Each of four infrared emitters on a small indoor flyer should shine only forward, out of its barrel. Light that leaks backward or sideways into the body blinds the shared receiver. Design the piece that stops it.

Take the back of the emitter's flange as zero, forward positive. The flange is 3.8 mm across and 1 mm thick. The lens is 3 mm across and its tip is at 5.2 mm. Two legs, 0.5 mm square and 2.54 mm apart, run backward and are later soldered to a board. The barrel's bore is 4.9 mm across, from -1.65 mm to its mouth at 4.4 mm, and closes round the emitter in two halves. The piece must stay on the emitter during handling, before the barrel is closed. There is no load beyond that. 800,000 a year.

Silicone can stretch over the flange and hold itself there, so the shield needs no glue or clip. Black silicone also stops the light. I compression mould it as a small cup, parted at its mouth, with a core that carries two pins for the leg holes.

The bore is 3.7 mm, 0.1 mm under the flange. Outside it is 4.8 mm, which leaves a wall of 0.55 mm and still fits the 4.9 mm barrel. The floor is 0.55 mm thick, within the 1.65 mm behind the flange. Its two holes are 0.6 mm; a 0.5 mm square leg measures 0.7 mm over its corners, so the rubber closes on it.

The cup is 4 mm deep. Its mouth ends 0.4 mm inside the barrel, and the last 1.2 mm of the lens stays free to shine forward.

The part in FreeCAD (millimetres):

```python
"""Light shield. Black boot, drawn on over the legs and stretched on the flange: it shuts in an emitter's back and sides."""

import FreeCAD as App
import Part
from FreeCAD import Vector

LED_PITCH = 2.54
SHIELD_D, SHIELD_BORE_D, SHIELD_DEEP, SHIELD_FLOOR, SHIELD_HOLE_D = 4.8, 3.7, 4, 0.55, 0.6

shield = Part.makeCylinder(SHIELD_D / 2, SHIELD_FLOOR + SHIELD_DEEP, Vector(0, 0, -SHIELD_FLOOR))
shield = shield.cut(Part.makeCylinder(SHIELD_BORE_D / 2, SHIELD_DEEP))
for x in (-LED_PITCH / 2, LED_PITCH / 2):
    shield = shield.cut(Part.makeCylinder(SHIELD_HOLE_D / 2, SHIELD_FLOOR, Vector(x, 0, -SHIELD_FLOOR)))

result = shield
Part.show(result)
```
